Between a turning stainless screw and the coil spring that it loads, a piece is needed that passes on up to 890 N over 5 mm of travel and keeps the spring from being twisted. The spring is 23.5 mm outside and 14.5 mm inside and works in a 27 mm bore; with its upper end as zero, the screw's tip, 5.6 mm across with a 1 mm rounded edge, bears at 1.5 mm, and a 14 mm collar on the screw begins at 3.5 mm. The place is dry, outside the gas, and can be greased at assembly; make 1,000 a year.

The screw turns under load while the button stands still, so the button is aluminium bronze, which does not gall against stainless steel. It is turned in one piece.

A cup 6 mm wide and 1.5 mm deep holds the tip on the axis and keeps its grease. The tip's flat is 3.6 mm across, so 890 N presses with about 87 MPa, which this bronze carries.

The flange is 3 mm thick, which leaves 0.5 mm under the screw's collar, so only the tip touches. Bending where the flange meets the spigot is about 34 MPa.

At 26.7 mm the flange slides freely in the 27 mm bore and stays centred within 0.15 mm. The bore does not stop it tilting, as the flange measures only 26.9 mm from corner to corner; the tip's flat keeps it square, and the screw's collar, 0.5 mm above, catches it if it tips. A 14 mm spigot, 4 mm long and chamfered, centres the spring from inside.

The model, in FreeCAD:

```python
"""Spring button."""

import FreeCAD as App
import Part
from FreeCAD import Vector

BONNET_Z = 48
BONNET_BORE = 27
CEILING = 50
SPRING_Z = 51
SPRING_SPIGOT = 14
BUTTON_T = 3
BUSH_FLANGE = 3
BACK_TURNS = 1.5  # the screw can back off so far from where it bears, which frees even a long spring
CUP_D = 6
RANGE_SPRING = dict(wire=4.5, outer=23.5, active_coils=3.5, free_length=37.1, fitted_length=37)
STEM_PITCH = 1
STEM_COLLAR = 4
BUTTON_Z = SPRING_Z + RANGE_SPRING["fitted_length"]
STEM_Z = BONNET_Z + CEILING - BUSH_FLANGE - STEM_COLLAR - BACK_TURNS * STEM_PITCH


d = BONNET_BORE - 0.3
button = Part.makeCylinder(d / 2, BUTTON_T)
button = button.makeChamfer(0.3, [e for e in button.Edges if isinstance(e.Curve, Part.Circle)])

spigot = Part.makeCylinder(SPRING_SPIGOT / 2, 4, Vector(0, 0, -4))
spigot = spigot.makeChamfer(0.8, [e for e in spigot.Edges if e.CenterOfMass.z < -3.9])
button = button.fuse(spigot).removeSplitter()

# greased cup for the stem's tip
cup_depth = BUTTON_Z + BUTTON_T - STEM_Z
button = button.cut(Part.makeCylinder(CUP_D / 2, cup_depth, Vector(0, 0, BUTTON_T - cup_depth)))

result = button
Part.show(result)
```
